A small suction impeller turns at 22,000 rpm. Its nine blades hang from a back plate, and this ring closes them on the inlet side. Heights are z in mm along the axis.

- Blades: PA6-GF30, lower edges on a cone from radius 14 at z 38.3 to radius 30 at z 41.4, ending at radius 30.44. The ring must sit true on them and stay on for good.
- A fixed inlet collar, 23 across, reaches up from a plate at z 33.4 to z 37.5. The ring must run round it without touching, yet leak little.
- The housing's wall is no closer than radius 32.5.
- Air enters upward through the middle at 3 l/s and turns outward.
- 0 to 40 °C, damp air; 50,000 a year.

To weld it to the blades I use their own plastic, glass-filled nylon. It is strong enough by far: at the rim's 73 m/s the hoop stress of a free ring is 1,360 kg/m³ x 73² = 7 MPa.

The ring is a cone 1.5 mm thick that lies on the blades' edges. At its rim a small step rises 0.4 mm from radius 30.55, just outside the blade tips, and centres it before welding; an off-centre ring would shake at this speed. The step alone isn't enough: it leaves 0.11 mm of play round the blade tips, and the 6 g ring, that far off centre, pulls with 0.006 kg x 0.00011 m x (2,304 rad/s)² = 3.5 N. So the welded impeller is balanced to 0.1 g mm, which leaves 0.5 N, before it is fitted. The ring's rim is ground on the heavy side; to make up for this play takes 6 g x 0.11 mm / 31 mm = 0.02 g off it. The outside is 63 mm across and stays clear of the housing.

In the middle a sleeve reaches down to z 34.4, 1 mm above the plate. Its bore of about 24.1 mm leaves nearly 0.6 mm round the collar and overlaps it by 3 mm, which throttles the leak. Above the collar the bore opens with a bevel, to help the air round the corner. The mould has two plates and no slide.

CAD program (CadQuery, mm):

```python
"""Impeller shroud."""

import cadquery as cq

WALL = 2
CHAMBER_Z = 30
GASKET_GAP = 1.4
COVER_Z = CHAMBER_Z + GASKET_GAP
FAN_Z = COVER_Z + WALL
IMPELLER_R = 31
EYE_R = 12
IMPELLER_WALL = 1.5
SHROUD_Z = (38.3, 41.4)


def turned(points):
    """A solid of revolution about z through (radius, z) points."""
    return cq.Workplane("XZ").polyline(points).close().revolve(360, (0, 0, 0), (0, 1, 0))


# The step at the rim only places the ring; once welded, the impeller is balanced to 0.1 g mm by grinding this rim
low, high = SHROUD_Z
shroud = turned([(EYE_R + 0.1, FAN_Z + 1), (EYE_R + 1.4, FAN_Z + 1), (EYE_R + 1.5, low - IMPELLER_WALL - 0.5), (EYE_R + 2.2, low - IMPELLER_WALL),
                 (IMPELLER_R - 0.8, high - IMPELLER_WALL), (IMPELLER_R + 0.5, high - IMPELLER_WALL), (IMPELLER_R + 0.5, high + 0.4), (IMPELLER_R - 0.4, high + 0.4),
                 (IMPELLER_R - 0.45, high), (IMPELLER_R - 1, high), (EYE_R + 2, low), (EYE_R + 0.6, low), (EYE_R, low - 0.6)])

result = shroud
```
